Where a 2 mm polished steel shaft leaves the dry side of a small motor-driven toy, this seal keeps the water out. Four are used in each toy, 200,000 a year: two on wheel motors that reach 13,000 rpm and two on propeller shafts at about 5,000 rpm. The seat is a plastic bore 4.4 mm across and 1.5 mm deep, and nothing at its ends may touch the moving edge. On a propeller shaft a brass tube of 2.1 mm bore closes the water end; on a wheel motor that end is the seat's own floor, with a 3.2 mm hole, and the motor closes the dry end. The shaft may run a little off centre, about 30 mm of water stands against it, and a propeller motor has only 1.5 mN m to give, so drag should stay near a tenth of that. Grease is allowed.

Drag rules this design. An O-ring squeezed onto a 2 mm shaft could take much of 1.5 mN m, so a thin lip touches the shaft instead. I expect about 0.2 mN m with grease, which is still to be measured.

The lip is a cone that points toward the water, so the pressure presses it on. As moulded its edge is 1.6 mm across, and the shaft stretches it by 0.4 mm. A free groove around the cone lets it follow a shaft that runs out.

The outer rim is 4.7 mm across for the 4.4 mm seat. That squeeze seals the outside and holds the seal without glue. Chamfers of 0.2 mm let it enter. The lip ends at 1.2 mm, 0.3 mm short of the rim, so the tube or floor at the water end never touches it.

NBR stands water and grease. It is pressed and cured, with the mould's partings kept off both sealing bands.

The model, in CadQuery:

```python
"""Shaft seal."""

import cadquery as cq

GLAND_D = 4.4
GLAND_L = 1.5
SEAL_BORE = 1.6
SEAL_LIP = 1.2


def turned(points, arc=360):
    """(radius, z) points revolved about z."""
    return cq.Workplane("XZ").polyline(points).close().revolve(arc, (0, 0), (0, 1))


def make_shaft_seal():
    """Its greased lip points along z, to the water. It follows the shaft's play, and drags with about 0.2 mN m."""
    rim, tip = GLAND_D / 2 + 0.15, SEAL_BORE / 2
    return turned([(1.35, 0), (rim - 0.2, 0), (rim, 0.2), (rim, GLAND_L - 0.2), (rim - 0.2, GLAND_L), (1.8, GLAND_L), (1.7, 0.55), (1.45, 0.55),
                   (tip + 0.25, SEAL_LIP), (tip, SEAL_LIP), (tip, SEAL_LIP - 0.25)])


result = make_shaft_seal()
```
